Three planet gears in a small greased gearbox drive its output shaft through this piece, with 1.4 N m running and 2.1 N m at the peak, at 70 rpm. The gears are 5.4 mm wide with 4 mm bores, and their axes lie 12.6 mm from the shaft's, 120° apart. The face they run on is the datum: there the shaft's full 12.4 mm diameter begins, and below it the shaft has two flats 10.4 mm apart. A bearing lies 2.8 mm below the datum, a retaining ridge 5.8 mm above it, and the housing leaves a radius of 17 mm. The yearly need is 120,000.

At the peak each gear pushes with 2.1 / (3 x 0.0126) = 56 N. On a pin 3.88 mm thick, 2.8 mm from its root, that gives 56 x 2.8 / 5.7 = 27 MPa, which is light for sintered steel.

Sintering also suits 120,000 pieces: plate, pins and shaped hole are all straight along the press, and come out in one stroke with no pins to fit.

The plate is a rounded triangle, 2.5 mm thick, that leaves 1.6 mm of rim outside the gears' bore circles. Its corners reach 16.2 mm, 0.8 mm inside the housing. Its hole copies the flatted shaft and is 0.04 mm tight, so it is pressed on from below until it meets the full diameter.

The pins leave 0.12 mm of play for grease, and are 5.3 mm long, short of the ridge that keeps the gears on. Chamfers of 0.3 mm lead the gears on.

The part in FreeCAD (millimetres):

```python
"""Planet carrier. Pressed on the shaft's flats, up to its collar.
The datum, the face that the gears run on, lies at z = 27.8; the pins point toward +z."""

import math
import FreeCAD as App
import Part
from FreeCAD import Vector

PRESS = 0.04
MODULE = 0.7
SUN, PLANET, PLANETS = 21, 15, 3
ORBIT_R = MODULE * (SUN + PLANET) / 2
SHAFT_D = 12.4
FLATS = 10.4
CARRIER_Z = 25.3
CARRIER_TOP = 27.8
PIN_D = 4
PIN_PLAY = 0.12
PLANET_W = 5.4
PLANET_FLOAT = 0.1
RING_TOP = CARRIER_TOP + PLANET_W + 2 * PLANET_FLOAT


def polar(r, degrees):
    return r * math.cos(math.radians(degrees)), r * math.sin(math.radians(degrees))


def hole(at, z0, z1, d):
    return Part.makeCylinder(d / 2, z1 - z0, Vector(*at, z0))


PINS = [polar(ORBIT_R, k * 360 / PLANETS) for k in range(PLANETS)]

corners = [Vector(*at, CARRIER_Z) for at in PINS]
profile = Part.Face(Part.makePolygon(corners + corners[:1])).makeOffset2D(PIN_D / 2 + 1.6)
carrier = profile.extrude(Vector(0, 0, CARRIER_TOP - CARRIER_Z))

bore = hole((0, 0), CARRIER_Z - 1, CARRIER_TOP + 1, SHAFT_D - PRESS)
flats = Part.makeBox(FLATS - PRESS, 14, CARRIER_TOP - CARRIER_Z + 4,
                     Vector((PRESS - FLATS) / 2, -7, CARRIER_Z - 2))
carrier = carrier.cut(bore.common(flats))

pins = [hole(at, CARRIER_TOP, RING_TOP - 0.3, PIN_D - PIN_PLAY) for at in PINS]
carrier = carrier.multiFuse(pins).removeSplitter()
pin_ends = [e for e in carrier.Edges if e.CenterOfMass.z > RING_TOP - 0.3 - 0.01]
carrier = carrier.makeChamfer(0.3, pin_ends)

result = carrier
Part.show(result)
```
